- Closes the open side of a fan wheel in a window cleaning robot and leads air into it.
- The fan wheel: 72 mm across, glass-filled nylon, nine curved blades between 20 and 35 mm radius, 1.4 mm thick at the root and tapering to 1.26 mm at the ends. Their centre line is an arc through 20.7, 27.5 and 34.3 mm radius at 0, 22 and 36 degrees, anticlockwise seen from above. This part is joined to the blade ends for good.
- Datum: the fixed deck under the fan. Blade ends are 3.1 mm above it; the air passage between the blades must begin at 3.6 mm.
- On the deck stands a fixed inlet collar, 33 mm inside, 36 mm outside, 3 mm high. Air comes up through it and must not leak back round it more than running clearance demands.
- 20,000 rpm; nothing may touch.
- 40,000 a year, balanced together with the wheel.

To weld to the wheel it has to be the same glass-filled nylon, injection moulded. It is a flat ring, 72 mm outside and 1.6 mm thick, lying 2 mm above the deck. At 20,000 rpm the stress at its inner edge is about 7 MPa.

The eye is 37.4 mm, so the fixed 36 mm collar stands inside it with 0.7 mm of gap all round. A rim 1.2 mm wide reaches 1 mm further down, to 1 mm above the deck. That lengthens the narrow path for air leaking back, and stiffens the eye.

The eye's upper edge is rounded by 0.8 mm, because there the air turns from rising to flowing outward.

Nine curved grooves, 0.5 mm deep, take the blade ends. They locate the two pieces before welding and leave 1.1 mm of ring beneath. Three gates on the eye's rim, evenly spaced, keep the ring round, which saves balancing.

The model, in FreeCAD:

```python
"""Impeller shroud. z points up from the deck, whose top is at z = 15."""

import math

import FreeCAD as App
import Part
from FreeCAD import Vector

EYE_COLLAR = (1.2, 1)
BLADE_SWEEP = (0, 22, 36)
IMPELLER_D = 72
EYE_D = 37.4
BLADES = 9
BLADE_T = 1.4
SHROUD_Z = 17
SHROUD_T = 1.6
BLADE_LAP = 0.5

Z = Vector(0, 0, 1)


def turned(*points):
    """Revolves a profile of (radius, z) corners about z; a third number rounds the last corner."""
    *corners, (r, z, radius) = points
    # the rounded corner is at the top of the bore
    start, end = Vector(r, 0, z - radius), Vector(r + radius, 0, z)
    bend = radius * (1 - math.sqrt(0.5))
    outline = Part.makePolygon([start] + [Vector(x, 0, y) for x, y in corners] + [end])
    arc = Part.Arc(end, Vector(r + bend, 0, z - bend), start).toShape()
    return Part.Face(Part.Wire(outline.Edges + [arc])).revolve(Vector(0, 0, 0), Z, 360)


def blades(z):
    """Backward-curved blades; the fan turns clockwise seen from above (+z)."""
    inner, outer = EYE_D / 2 + 2, IMPELLER_D / 2 - 1.7
    path = [
        Vector(r * math.cos(math.radians(angle)), r * math.sin(math.radians(angle)), z)
        for r, angle in zip((inner, (inner + outer) / 2, outer), BLADE_SWEEP)
    ]
    circle = Part.Arc(*path).toShape().Curve
    center, radius = circle.Center, circle.Radius
    half = [(p - center) * (BLADE_T / 2 / radius) for p in path]
    convex = [p + h for p, h in zip(path, half)]
    concave = [p - h for p, h in zip(path, half)]
    # round ends
    tip = path[2] + Z.cross(half[2])
    root = path[0] - Z.cross(half[0])
    slot = Part.Face(Part.Wire([
        Part.Arc(*convex).toShape(),
        Part.Arc(convex[2], tip, concave[2]).toShape(),
        Part.Arc(concave[2], concave[1], concave[0]).toShape(),
        Part.Arc(concave[0], root, convex[0]).toShape(),
    ]))
    return [slot.rotated(Vector(0, 0, 0), Z, i * 360 / BLADES) for i in range(BLADES)]


top, collar, foot = SHROUD_Z + SHROUD_T, EYE_D / 2 + EYE_COLLAR[0], SHROUD_Z - EYE_COLLAR[1]
shroud = turned((EYE_D / 2, foot), (collar, foot), (collar, SHROUD_Z), (IMPELLER_D / 2, SHROUD_Z), (IMPELLER_D / 2, top), (EYE_D / 2, top, 0.8))
# grooves that locate the blades for welding
shroud = shroud.cut([blade.extrude(Vector(0, 0, -BLADE_LAP)) for blade in blades(top)])

result = shroud
Part.show(result)
```
